This end piece carries a 60 mm square servo motor on its machine and holds the rotor's front bearing. From the mounting face (z = 0, positive to the rear) it meets a 50 mm pilot hole 3.3 mm deep and four M5 screws on a 70 mm circle at 45°, driven from behind past the motor; a 15 x 35 x 11 bearing with its front at z = −1, which fixes the rotor lengthwise with 0.05 mm of play at most; and at z = 12 a frame with a 53.5 mm bore, drawn up by four M3 bolts at (−16, 26), (−26, −16), (16, −26) and (26, 16). The rotor is pressed in from behind while the bearing's inner ring is backed from the front, torque peaks at 3.82 N m, the windings begin at z = 15.7, and 2,000 are needed a year.

Pilot, bearing and frame must share one axis, while the rest of the shape only joins them. That suits a die casting in A380, turned on pilot, spigot and bearing seat. The outside has 1.3° of draft and the core 3°.

A ring-shaped hollow between the outer wall and the bearing boss avoids a thick lump that would cast porous. Cast solid, the boss itself would be another, 41 mm across and 16.5 mm thick, just where the bearing seat is bored. So it is cored from behind too, 34 mm across at the mouth and 32.5 mm at z = −0.5, which leaves at least 0.5 mm to turn off. The corners are notched to 20 mm from the centre lines behind a 6.5 mm flange, so the M5 heads and their key pass straight in.

The bearing sits against a 2 mm web. Behind it, a groove takes a 35 mm circlip, with 0.3 mm left for a shim chosen to take up the play. The web's 26 mm hole lets a sleeve through to back the inner ring. The M3 holes are threaded 7.5 mm deep, and a 2 mm spigot centres the frame.

The model, in CadQuery:

```python
"""Front bracket."""

import math
import cadquery as cq

SLIP = 0.02
LEAD_IN = 0.5
PITCH = {3: 0.5, 4: 0.7, 5: 0.8, 6: 1.0}
TAP_DRILL = {3: 2.5, 4: 3.3, 5: 4.2, 6: 5.0}
CLEARANCE = {3: 3.4, 4: 4.5, 5: 5.5}
DRILL_POINT = 140
FRONT_BEARING = (15, 35, 11)  # 6202
PILOT_D = 50
PILOT_L = 3
FLANGE_PCD = 70
FLANGE_M = 5
SQUARE, NOTCH, NOTCH_R, LOBE_R = 60, 20, 4.5, 3
FRAME_AT = 12
FLANGE_T, FLANGE_D = 6.5, 80
DRAFT, CORE_DRAFT = 1.3, 3
BOLT_XY = (16, 26)
BOLT_M = 3
BOLT_DEPTH = 7.5
STOP_D = 53.5
CASE_SPIGOT_L = 2
FRONT_ROOM_D = 50.5
FRONT_BEARING_AT, FRONT_BOSS_D, FRONT_BOSS_AT, FRONT_FLOOR_AT = -1, 41, 13.5, 2.5
CLIP_GROOVE_D, CLIP_GROOVE_W, CLIP_T = 37, 1.6, 1.5  # for a DIN 472 circlip 35
SHIM = (25, FRONT_BEARING[1], 0.3)  # DIN 988, chosen to leave the outer ring 0.05 of end play at most
SHIM_AT, FRONT_HOLE_D = FRONT_BEARING_AT + FRONT_BEARING[2], 26  # a sleeve through the hole backs the inner ring while the rotor is pressed in
CLIP_AT = SHIM_AT + SHIM[2]
CLIP_GROOVE_END = CLIP_AT + CLIP_T
CLIP_GROOVE_AT = CLIP_GROOVE_END - CLIP_GROOVE_W


def lobes(side):
    """Four of the motor's eight lobes: side -1 gives those that take the M3 bolts, side 1 the other four."""
    x, y = side * BOLT_XY[0], BOLT_XY[1]
    return [(x, y), (-y, x), (-x, -y), (y, -x)]


def turned(corners):
    """A round piece, its half section given as diameters and heights and revolved about z."""
    return cq.Workplane("XZ").polyline([(d / 2, z) for d, z in corners]).close().revolve()


def on_axis(corners):
    """Closes a solid piece's outline along the axis."""
    return [(0, corners[0][1]), *corners, (0, corners[-1][1])]


def drill_depth(m, depth):
    return depth + 2 * PITCH[m]


def tapped_hole(m, depth):
    """A drilled hole with its point, from z = 0 down; its mouth has the thread's diameter."""
    d, drilled = TAP_DRILL[m], drill_depth(m, depth)
    point = d / 2 / math.tan(math.radians(DRILL_POINT / 2))
    return turned([(0, 0), (0, -drilled - point), (d, -drilled), (d, -depth), (m, -depth), (m, 0)])


def motor_section():
    """The motor's square, its corners notched for the flange screws."""
    inner = cq.selectors.BoxSelector((-NOTCH - 1, -NOTCH - 1, -1), (NOTCH + 1, NOTCH + 1, 1))
    return (
        cq.Sketch()
        .rect(SQUARE, 2 * NOTCH)
        .rect(2 * NOTCH, SQUARE)
        .clean()
        .vertices(inner)
        .fillet(NOTCH_R)
        .reset()
        .vertices(">X or <X or >Y or <Y")
        .fillet(LOBE_R)
        .reset()
    )


def lean(depth, angle=CORE_DRAFT):
    """How much a drafted diameter changes over that depth."""
    return 2 * depth * math.tan(math.radians(angle))


def winding_room(d, mouth, floor, boss_d, boss_top):
    """The cast ring-shaped room between a bracket's wall and its bearing boss."""
    return turned([
        (d, mouth), (d - lean(abs(mouth - floor)), floor), (boss_d + lean(abs(boss_top - floor)), floor),
        (boss_d, boss_top), (0, boss_top), (0, mouth),
    ]).faces("<Z").edges().fillet(1)


def front_casting():
    """The front bracket with its pilot, spigot and winding room."""
    flange = cq.Sketch().rect(SQUARE, SQUARE).circle(FLANGE_D / 2, mode="i")
    end = FRAME_AT + CASE_SPIGOT_L
    pilot = (
        cq.Workplane("XY", origin=(0, 0, -PILOT_L))
        .circle((PILOT_D - SLIP) / 2)
        .extrude(PILOT_L + 1)
        .faces("<Z").edges().chamfer(LEAD_IN)
    )
    spigot = (
        cq.Workplane("XY", origin=(0, 0, 1))
        .circle((STOP_D - SLIP) / 2)
        .extrude(end - 1)
        .faces(">Z").edges().chamfer(LEAD_IN)
    )
    return (
        cq.Workplane("XY")
        .placeSketch(flange)
        .extrude(FLANGE_T, taper=DRAFT)
        .union(cq.Workplane("XY").placeSketch(motor_section()).extrude(FRAME_AT, taper=DRAFT))
        .union(pilot)
        .union(spigot)
        .cut(winding_room(FRONT_ROOM_D, end + 1, FRONT_FLOOR_AT, FRONT_BOSS_D, FRONT_BOSS_AT))
    )


FRONT_BORE = [(FRONT_BEARING[1] + 2 * LEAD_IN, FRONT_BOSS_AT), (FRONT_BEARING[1], FRONT_BOSS_AT - LEAD_IN),
              (FRONT_BEARING[1], CLIP_GROOVE_END), (CLIP_GROOVE_D, CLIP_GROOVE_END), (CLIP_GROOVE_D, CLIP_GROOVE_AT),
              (FRONT_BEARING[1], CLIP_GROOVE_AT), (FRONT_BEARING[1], FRONT_BEARING_AT), (FRONT_HOLE_D, FRONT_BEARING_AT), (FRONT_HOLE_D, -PILOT_L)]

flange_holes = (
    cq.Workplane("XY")
    .polarArray(FLANGE_PCD / 2, 45, 360, 4)
    .circle(CLEARANCE[FLANGE_M] / 2)
    .extrude(FLANGE_T)
)

bolt_hole = tapped_hole(BOLT_M, BOLT_DEPTH).val()
bolt_holes = (
    cq.Workplane("XY", origin=(0, 0, FRAME_AT))
    .pushPoints(lobes(-1))
    .eachpoint(lambda loc: bolt_hole.moved(loc))
)

result = front_casting().cut(turned(on_axis(FRONT_BORE))).cut(flange_holes).cut(bolt_holes)
```
